One part must bridge the battery in a desk robot's drum and carry the boards. Datum: mid-axle; x left, y back, z up, mm. The drum's inner radius is 40.5 about x.

- Battery: 68 × 37.4, long edges fully rounded, top at z −18.4, under a 2.5 foam pad.
- Shell: four screw bosses end at (±13, ±22, −22).
- Main board: 1.6 thick, underside z 21, holes (±20, ±11.2). At (−20, 11.2) and (20, −11.2) 8 mm screws pass up into the lid.
- Battery board: underside z −1, holes (20, ±4).
- Two sensor boards: face down at z −20.4, centred (±27, 26.5), beams leaving 30° behind straight outward, screw hole 7 the opposite way, where the board is 9.2 wide. Each has a lamp and an eye 6 apart, each with a prism: flange 4.2 × 5, seated 3.0 below the board, guide 2.4 wide to 7.2 below. The shell has a window for each beam, which the rearmost guides enter. No light may cross between them.

Indoors; 20,000 a year.

Four jobs at four heights suit a single moulding, and black ABS also keeps lamp and eye apart.

The middle is a 1.6 mm plate with its underside at z −16.7. That leaves 1.7 mm over the battery, so the 2.5 mm pad is squeezed and stops rattle. Skirts step down beside the battery's rounded edges to ears on the four shell bosses.

Posts 36 mm tall carry the main board. Two take screws from above. The other two are thicker, 6.5 mm at the top, and hollow from below, so that the lid's screws pass up inside; their heads bear on a floor 1.6 mm thick, which leaves 4.8 mm of thread for the lid. Low ribs tie the tall screw posts to the plate, and the thinner posts are cored from below.

Two wings hold the sensor boards. Each prism has its own walled cell with 0.3 mm of play, and the board closes it. Two pegs beside the screw keep each board from turning. One alone would stop a turn one way only, and the left board could swing as its screw is tightened. The front peg of each pair, at (±23.8, 18.1), stands close to the battery, so the cut that trims the wings ends at y 17.2, in line with the skirts' inner faces. Ended at their outer faces, y 18.8, it would take all but a 0.1 mm sliver of that peg. The wing still clears the battery by just over 0.4 mm.

The part in CadQuery (millimetres):

```python
"""Battery tray. Its two wings hold the rear edge sensors."""

from math import radians, tan
import cadquery as cq

WALL = 2
RIB = 1.2
DRAFT = 0.6
PILOT, CLEAR, BOSS = 1.6, 2.3, 4.5
DRUM_R, DRUM_END = 42.5, 42.5
ROOM_R, FRAME_IN = DRUM_R - WALL, DRUM_END - WALL
TRAY_Z, TRAY_T, TRAY_SKIRT, EAR_Z = -16.7, 1.6, 17.2, -22
TRAY_SCREWS = [(x, y) for x in (-13, 13) for y in (-22, 22)]
BASE_BOARD_Z = 21
BASE_HOLES = [(x, y) for x in (-20, 20) for y in (-11.2, 11.2)]
BASE_SCREWS, LID_SCREWS = BASE_HOLES[::3], BASE_HOLES[1:3]  # the lid's come up from the battery's bay, through the board
BATTERY_BOARD_X = 26
BATTERY_BOARD_Z = -1
BATTERY_SCREWS = [(-6, -4), (-6, 4)]
EDGE_SCREW, EDGE_PEGS, WING_BOSS_END = (0, 7), [(-5.7, 7), (5.7, 7)], -5.6
PRISM_W = 4.2
PRISM_L = 5
PRISM_SEAT = -3
BEAM_W = 2.4
CELL_PLAY, CELL_REACH, CELL_DEPTH = 0.3, 6.5, 7.6
REAR_CELL_X, REAR_CELL_Y, EYE_SPACING, REAR_SPLAY = 27, 26.5, 6, 60


def lean(height, angle=DRAFT):
    """How far a drafted wall leans over its height."""
    return abs(height) * tan(radians(angle))


def level(z, toward=1):
    return cq.Workplane(cq.Plane((0, 0, z), (1, 0, 0), (0, 0, 1 if toward > 0 else -1)))


def spread(one, places, at):
    """Copies of a shape at places (x, y) of a location."""
    return cq.Workplane().newObject([one.moved(at * cq.Location((x, y, 0))) for x, y in places])


def peg(places, d, root, tip, draft=DRAFT, at=cq.Location()):
    """Round bosses or holes along Z, d across at the tip and drafted from the root."""
    r, height = d / 2, abs(tip - root)
    way = cq.Vector(0, 0, 1 if tip > root else -1)
    one = cq.Solid.makeCone(r + lean(height, draft), r, height, cq.Vector(0, 0, root), way)
    return spread(one, places, at)


def hole(places, d, mouth, floor):
    return level(mouth).pushPoints(places).circle(d / 2).extrude(floor - mouth)


def pilot(places, mouth, floor, at=cq.Location()):
    """Cored holes in which the screws form their threads."""
    return peg(places, PILOT - lean(floor - mouth), mouth, floor, at=at)


def pad(places, length, width, corner, root, tip, at=cq.Location()):
    """Blocks, ribs or pockets along Z, length by width at the tip and drafted from the root."""
    more = lean(tip - root)
    shape = cq.Sketch().rect(length + 2 * more, width + 2 * more)
    if corner:
        shape = shape.vertices().fillet(corner + more)
    one = level(root, tip - root).placeSketch(shape).extrude(abs(tip - root), taper=DRAFT)
    return spread(one.val(), places, at)


ORIGIN = [(0, 0)]
EDGE_BOARD = cq.Location((REAR_CELL_X, REAR_CELL_Y, EAR_Z + TRAY_T), (0, 0, 1), 180 - REAR_SPLAY)
REAR_CELLS = [EDGE_BOARD * cq.Location((side * EYE_SPACING / 2, 0, 0)) for side in (1, -1)]
BATTERY_POSTS = [(BATTERY_BOARD_X + x, y) for x, y in BATTERY_SCREWS]
CELL_W, CELL_BACK = PRISM_W + CELL_PLAY + 2 * RIB, (PRISM_L + CELL_PLAY) / 2 + RIB


def cell_walls(body, cells):
    for cell in cells:
        body = body.union(
            pad([(0, (CELL_BACK - CELL_REACH) / 2)], CELL_W, CELL_BACK + CELL_REACH, 0.6, -TRAY_T, -CELL_DEPTH, at=cell)
        )
    return body


def cell_rooms(body, cells):
    """The prism's seat, and the channel by which its beam leaves."""
    way = BEAM_W + CELL_PLAY
    for cell in cells:
        body = (
            body
            .cut(pad(ORIGIN, PRISM_W + CELL_PLAY, PRISM_L + CELL_PLAY, 0.5, 0, PRISM_SEAT, at=cell))
            .cut(pad([(0, (way - CELL_REACH - 1) / 2 - way / 4)], way, way / 2 + CELL_REACH + 1, 0, -CELL_DEPTH - 1, PRISM_SEAT, at=cell))
            .cut(pad([(0, -CELL_BACK - 2)], way - 0.1, 4, 0, PRISM_SEAT, -TRAY_T, at=cell))
        )
    return body


top, waist, skirt = TRAY_Z + TRAY_T, 16.2, TRAY_SKIRT

# one wing, then its mirror image
wings = (
    pad([(0, 1.9)], EYE_SPACING + CELL_W + 1.2, 17.2, 1, -TRAY_T, 0, at=EDGE_BOARD)
    .union(pad([(waist + 1, skirt + TRAY_T + 3.2)], 4, 5, 0, EAR_Z, EAR_Z + TRAY_T))
    .union(peg([EDGE_SCREW], BOSS - 0.3, -TRAY_T, WING_BOSS_END, at=EDGE_BOARD))
    .union(peg(EDGE_PEGS, 1.6, 0, 1.4, draft=3, at=EDGE_BOARD))
)
wings = cell_walls(wings, REAR_CELLS)
roller = cq.Workplane("YZ", origin=(-FRAME_IN, 0, 0)).circle(ROOM_R - 0.15).extrude(2 * FRAME_IN)
wings = wings.intersect(roller)
wings = wings.cut(pad([(0, skirt - 5)], 2 * FRAME_IN, 10, 0, EAR_Z - 1, top))  # clears the battery, and leaves the front pegs standing
wings = cell_rooms(wings, REAR_CELLS)
wings = wings.cut(pilot([EDGE_SCREW], 0, WING_BOSS_END, EDGE_BOARD))
wings = wings.mirror("YZ", union=True)

# the tray's section: corners (y, z) or (y, z, radius)
half = [(skirt + TRAY_T + 6, EAR_Z), (skirt + TRAY_T + 6, EAR_Z + TRAY_T), (skirt + TRAY_T, EAR_Z + TRAY_T, 0.4), (skirt + TRAY_T - 0.2, top, 1.5)]
under = [(skirt - 0.2, TRAY_Z, 0.5), (skirt, EAR_Z)]
across = lambda corners: [(-y, *rest) for y, *rest in corners[::-1]]
section = half + across(half) + across(under) + under
tray = (
    cq.Workplane("YZ", origin=(-waist, 0, 0))
    .polyline([c[:2] for c in section])
    .close()
    .extrude(2 * waist)
)
for y, z, radius in (c for c in section if len(c) > 2):
    tray = tray.edges(cq.selectors.NearestToPointSelector((0, y, z))).fillet(radius)

tray = (
    tray
    .intersect(pad(ORIGIN, 2 * waist - 0.4, 60, 0, EAR_Z - 1, top + 1))
    .union(wings)
    .union(pad(ORIGIN, 47, 27.8, 2, TRAY_Z, top))
    .union(peg(BATTERY_POSTS, BOSS, top, BATTERY_BOARD_Z))
    .union(peg(BASE_SCREWS, BOSS + 0.1, top, BASE_BOARD_Z))
    .union(peg(LID_SCREWS, 6.5, TRAY_Z, BASE_BOARD_Z))
    .union(pad([(x, 0) for x, y in BASE_SCREWS], RIB, 19, 0, top, top + 5))
    .cut(peg(LID_SCREWS, 4.2, TRAY_Z, BASE_BOARD_Z - TRAY_T))
    .cut(hole(LID_SCREWS, CLEAR, TRAY_Z, BASE_BOARD_Z))
    .cut(peg(BASE_SCREWS, 2.3, TRAY_Z, BASE_BOARD_Z - 10))
    .cut(pilot(BASE_SCREWS, BASE_BOARD_Z, BASE_BOARD_Z - 8))
    .cut(peg(BATTERY_POSTS, 2.2, TRAY_Z, BATTERY_BOARD_Z - 9.5))
    .cut(pilot(BATTERY_POSTS, BATTERY_BOARD_Z, BATTERY_BOARD_Z - 7.5))
    .cut(hole(TRAY_SCREWS, CLEAR, EAR_Z, EAR_Z + TRAY_T))
)

result = tray
```
